The connector box behind a robot's base is open at the top, and needs a lid that keeps out hose water and can be taken off for service. Distances run forward from the box's rear face and sideways from its middle. The box is 406 mm wide and joins a flat land on the iron base, at the same height. Threads for M6 lie at 17 mm forward and 186 mm to each side, and at 227 and 292 mm forward and 150 mm to each side. A flat seal of solid rubber, 1.5 mm thick and squeezed to 1.2 mm, lies on the rim, which is 3 mm wide on the box. Two sockets stand out up to 30 mm from the rear face, below the rim. A cast lug on the base begins 329 mm forward. Volume: 1,500 a year.

A flat lid is enough here on a soft seal, so the part is a single laser cut in 3 mm DC01, without bends, and painted against the water.

It is 424 mm wide and stands 9 mm over each side of the box, so that water drips off outside the joint. At the rear it reaches 25 mm past the wall and shelters most of the sockets' length. At the front it ends at 315 mm, which leaves 14 mm to the lug. The corners are cut off and rounded by 8 mm, as people work round this box.

Six M6 screws in 6.6 mm holes hold it: four into the base's land and two at the rear corners. The rear edge spans 372 mm between its screws. The brief's solid seal would push back there with about 2 N per mm, enough to bow a 100 mm wide band of the 3 mm sheet by 10 mm, and it is squeezed by only 0.3 mm: the joint would be loose in the middle and let hose water in. The lid is therefore drawn for a soft seal, which is asked of the seal's designer: a 12 mm wide strip of closed-cell rubber, 5 mm thick, that runs outside the screws. Its outer edge lies 3 mm outside the box, and is rounded by 9 mm at the rear corners to stay under the lid.

A 3 mm washer under the lid at each screw, up to 12 mm across, sets the squeeze to 2 mm. At that squeeze the rubber may push back with 0.05 N per mm² at most, which is 0.15 N per mm on the box's rim and 0.6 N per mm on the land. The same band of sheet then bows by 0.8 mm at the rear and by 1.3 mm at the front, where the screws stand 300 mm apart, so 1.2 and 0.7 mm of the squeeze remain. The screw holes lie inside the seal, so each screw also has a rubber-faced sealing washer, 2 mm thick, under its head. The 16 mm long screws still reach 8 mm into their threads. The rear and front edges are still the places to watch for leaks, and the seal there has to be tested with a hose.

CAD program (CadQuery, mm):

```python
"""Base cover.

X points forward from the robot's turning axis, so the box's rear face lies at x = -627. The lid's underside is z = 0.
"""

import cadquery as cq

CLEARANCE = {3: 3.4, 4: 4.5, 5: 5.5, 6: 6.6, 8: 9, 10: 11, 12: 13.5, 16: 17.5, 20: 22, 24: 30}
BASE_REAR = -627
TUNNEL_HALF = 200
SHEET = 3
BOX_POSTS = [(BASE_REAR + 17, side * (TUNNEL_HALF - 14)) for side in (1, -1)]  # threaded posts in the box's rear corners

BASE_COVER_BOLTS = [(x, y) for x in (-400, -335) for y in (-150, 150)]

half = TUNNEL_HALF + 12

result = (
    cq.Workplane("XY")
    .polyline([(BASE_REAR - 25, 40 - half), (BASE_REAR + 5, -half), (-400, -half), (-312, 30 - half), (-312, half - 30), (-400, half),
               (BASE_REAR + 5, half), (BASE_REAR - 25, half - 40)])
    .close()
    .extrude(SHEET)
    .edges("|Z")
    .fillet(8)
    .faces(">Z")
    .workplane(origin=(0, 0, SHEET))
    .pushPoints(BASE_COVER_BOLTS + BOX_POSTS)
    .hole(CLEARANCE[6])
)
```
